On the sides of a steel cabinet, lift-off panels are held at the top by sprung slide latches, and each latch needs something fixed to hook behind. Above the panel runs a mild steel rail, 20 mm deep from the cabinet's side face and 40 mm high, its corners rounded to 3.5 mm; the latch's pawl is 14 mm wide, its tip comes to 28 mm below the rail's underside and drops by 10 mm to release, and its hooking face lies 23.7 mm in from the side face. The panel's rim, 20 mm deep, should stop against the same part, which must stand a pull of 100 N from the pawl; with four in a cabinet, that makes 80 a year.

The pawl needs an edge to catch, just inside a rail that is only 20 mm deep. A plain tab on the rail's inner face lies in the right plane. I saw it from 20 × 3 mm flat bar of S235, weld it on and powder-coat it with the frame.

Its outer face is then 20 mm in, where the panel's rim stops. Its inner face is 23 mm in, which leaves the pawl 0.7 mm of play.

The tab is 54 mm long: 20 mm lap the rail for the weld, and 34 mm hang below it. The pawl's tip thus hooks 6 mm behind the end, and clears it by 4 mm when drawn down. At 20 mm wide, the tab leaves 3 mm to each side of the pawl.

A pull of 100 N acts about 34.5 mm below the flat of the rail. That gives 100 × 34.5 / (20 × 3² / 6) = 115 MPa, half the yield strength.

CAD program (CadQuery, mm):

```python
"""Side keeper.

The origin is the middle of the lower end, on the inner face: 34 below the rail's underside and 23 in from the cabinet's side face.
y points up, and z out of the cabinet.
"""

import cadquery as cq

KEEPER = (20, 34)
KEEPER_LAP = 20
STOP_T = 3

long = KEEPER[1] + KEEPER_LAP

result = cq.Workplane("XY").box(KEEPER[0], long, STOP_T, centered=(True, False, False))
```
